Job: the inner race of one main bearing in a robot reducer. All heights run outwards from the outer ring's thick face.

The ring goes on a hub seat of 142.05 mm, and its back rests at 18.5 on a spacer reaching to 159 mm diameter. Thirty-six 12 mm balls run on a 165 mm circle at height 8.5 and push it inwards and towards that spacer, on a 40 degree line. The outer ring has a fixed rib from 0 to 1.8, with a 144 mm bore. The ball cage has a small rim of 153.2 mm bore at the low end and a large one of 172 mm bore from 13.6 up. A seal starts at height 20.

Preload is 11 kN, thrust 7,840 N and tilting moment 2,156 Nm, shared with a second row. The ring must not creep on its seat. Quantity: 3,000 a year.

Rolling contact calls for a hard race, so the ring is 100Cr6 at 61 HRC. It is turned from tube, which wastes little for a ring this thin, then ground in the bore, on the back and in the raceway.

The bore is 142 mm, 0.05 mm tight on the hub, to stop creep. The ring begins at height 2.4, so it passes the fixed rib with 0.6 mm to spare, and ends at 18.5 on the spacer.

The groove has a 6.2 mm radius for the 12 mm balls, its centre shifted to give the 40 degree contact. Since the balls push towards the spacer, the race rises on that side to a 171 mm collar. The other side needs only a low land of 152.4 mm. These two diameters clear the cage's rims by 0.5 and 0.4 mm. Under the groove about 5.5 mm of wall remains.

The part in build123d (millimetres):

```python
"""Inner ring."""

import math
from build123d import *

LEAD = 0.5  # chamfer on the land's edge and on the bore at the back
BALL_D = 12
BALL_CIRCLE = 165
BALL_Z = 8.5
GROOVE_R = 6.2
GROOVE_ARC = 80
CONTACT_ANGLE = 40
LAND_D = 152.4  # low side of the raceway
LAND_Z = 2.4
COLLAR_D = 171  # high side of the raceway
COLLAR_Z0 = 16.2
INNER_RING_D = 142  # bore
INNER_RING_Z = 18.5


def polar(radius, angle, centre=(0, 0)):
    return centre[0] + radius * math.cos(math.radians(angle)), centre[1] + radius * math.sin(math.radians(angle))


BALL_CENTRE = (BALL_CIRCLE / 2, BALL_Z)
INNER_GROOVE = polar(GROOVE_R - BALL_D / 2, -CONTACT_ANGLE, BALL_CENTRE)


def section(points):
    """Half a turned piece, ready to revolve about z."""
    with BuildSketch(Plane.XZ) as half:
        with BuildLine():
            for a, b in zip(points, points[1:] + points[:1]):
                if len(b) > 2:
                    RadiusArc(a[:2], b[:2], b[2])
                else:
                    Line(a[:2], b)
        make_face()
    return half.sketch


def inner_raceway():
    """From the low land over the groove to the collar's edge."""
    return [(LAND_D / 2 - LEAD, LAND_Z), (LAND_D / 2, LAND_Z + LEAD), polar(GROOVE_R, 180, INNER_GROOVE),
            (*polar(GROOVE_R, 180 - GROOVE_ARC, INNER_GROOVE), GROOVE_R), (COLLAR_D / 2, COLLAR_Z0)]


bore = INNER_RING_D / 2
with BuildPart() as ring:
    revolve(section([(bore, LAND_Z), *inner_raceway(), (COLLAR_D / 2, INNER_RING_Z), (bore + LEAD, INNER_RING_Z), (bore, INNER_RING_Z - LEAD)]), Axis.Z)

result = ring.part
```
